Film tape 12 mm wide runs from a reel to a cutter over free-running guide rollers, and this part is the roller's body. It turns on two ball bearings side by side, each 22 mm outside and 7 mm wide. Their inner rings sit on an 8 mm journal against a shoulder. Take that shoulder as datum: the tape's middle runs 5 mm outward of it, and inward of it the fixed stud grows to 14 mm in diameter, from 2 mm on. Tape pull is about 10 N, so up to 20 N on the roller, at 300 mm/s in starts and stops. The room is dry. The yearly need is 80.

The tape starts and stops with every strip, so the roller should be light: aluminium, turned from bar. A running diameter of 30 mm leaves 4 mm of wall over the bearings and turns at only 190 rpm at full speed.

Rims of 36 mm keep the tape in its track. The track is 12.4 mm wide, which gives 12 mm tape 0.2 mm on each side. With two rims of 2.8 mm the roller is 18 mm wide, and it reaches from 4 mm inward of the shoulder to 14 mm outward, so the track's middle falls at 5 mm.

The bearing seat is 14 mm deep and 0.012 mm under 22, a light press fit. It ends at a lip with an 18 mm hole, which stops the bearings and clears the 14 mm stud by 2 mm all round. Track and seat are cut in one chucking, so the tape's path runs true to the bearings.

The part in FreeCAD (millimetres):

```python
"""Idler roller."""

import FreeCAD as App
import Part
from FreeCAD import Vector

LEAD_IN = 0.5
BEARINGS = {  # bore, outside, width, outside of the inner ring
    "608": (8, 22, 7, 12.5), "7000": (10, 26, 8, 15.1), "6002": (15, 32, 9, 20.4), "7002": (15, 32, 9, 20.4),
    "6004": (20, 42, 12, 27), "6204": (20, 47, 14, 28.6)}
TAPE_W = 12
IDLER = dict(d=30, flange=36, w=18, grip=0.012, track=TAPE_W + 0.4)


_, outside, width, _ = BEARINGS["608"]
z0, z1, rim = 2 * width - IDLER["w"], 2 * width, (IDLER["w"] - IDLER["track"]) / 2

lower_flange = Part.makeCylinder(IDLER["flange"] / 2, rim, Vector(0, 0, z0))
track = Part.makeCylinder(IDLER["d"] / 2, IDLER["track"], Vector(0, 0, z0 + rim))
upper_flange = Part.makeCylinder(IDLER["flange"] / 2, rim, Vector(0, 0, z1 - rim))
idler = track.multiFuse([lower_flange, upper_flange]).removeSplitter()

seat_r = (outside - IDLER["grip"]) / 2
idler = idler.cut(Part.makeCylinder((outside - 4) / 2, IDLER["w"], Vector(0, 0, z0)))
idler = idler.cut(Part.makeCylinder(seat_r, z1))
idler = idler.cut(Part.makeCone(seat_r, seat_r + LEAD_IN, LEAD_IN, Vector(0, 0, z1 - LEAD_IN)))

result = idler.removeSplitter()
Part.show(result)
```
